The processor of a fanless router gives off 2.5 W in rooms of up to 40 °C and needs more surface to the air. Its package is 24 x 24 mm, with its flat top 1.6 mm above the board. Leads stick out 1 mm on all four sides and stand 0.3 mm high. The cover's inside is 19 mm above the package's top. Air comes in through slots in the case's floor and leaves through openings in the cover, moved only by its own warmth. Nothing but the package may carry the part, and it must not touch the leads. Build quantity is 200,000 a year.

Slow, warm air needs surface and wide gaps. A constant section in aluminium 6063 can be extruded and sawn to length, then tumbled and anodised black.

The sink is 28 x 28 mm, 2 mm over the package on each side; its flat underside passes 1.3 mm above the leads. That underside takes thermal glue, so no clip or board hole is needed.

Seven fins, 1.2 mm thick, rise 8 mm from a 2 mm base with gaps of 3.3 mm. Fin sides give 7 x 2 x 8 x 28 = 3,136 mm², and the upward faces another 784 mm². Together that is nearly seven times the package's bare top of 576 mm². At 10 mm overall it leaves 9 mm under the cover for the air to leave. The section's corners are rounded by 0.4 mm.

The part in CadQuery (millimetres):

```python
"""Heat sink."""

import cadquery as cq

SINK_W, SINK_H, SINK_BASE, FIN, FINS = 28, 10, 2, 1.2, 7

result = (
    cq.Workplane("XY")
    .box(SINK_W, SINK_W, SINK_BASE, centered=(True, True, False))
    .rarray((SINK_W - FIN) / (FINS - 1), 1, FINS, 1)
    .box(FIN, SINK_W, SINK_H, centered=(True, True, False))
    .edges("|Y")
    .fillet(0.4)
)
```
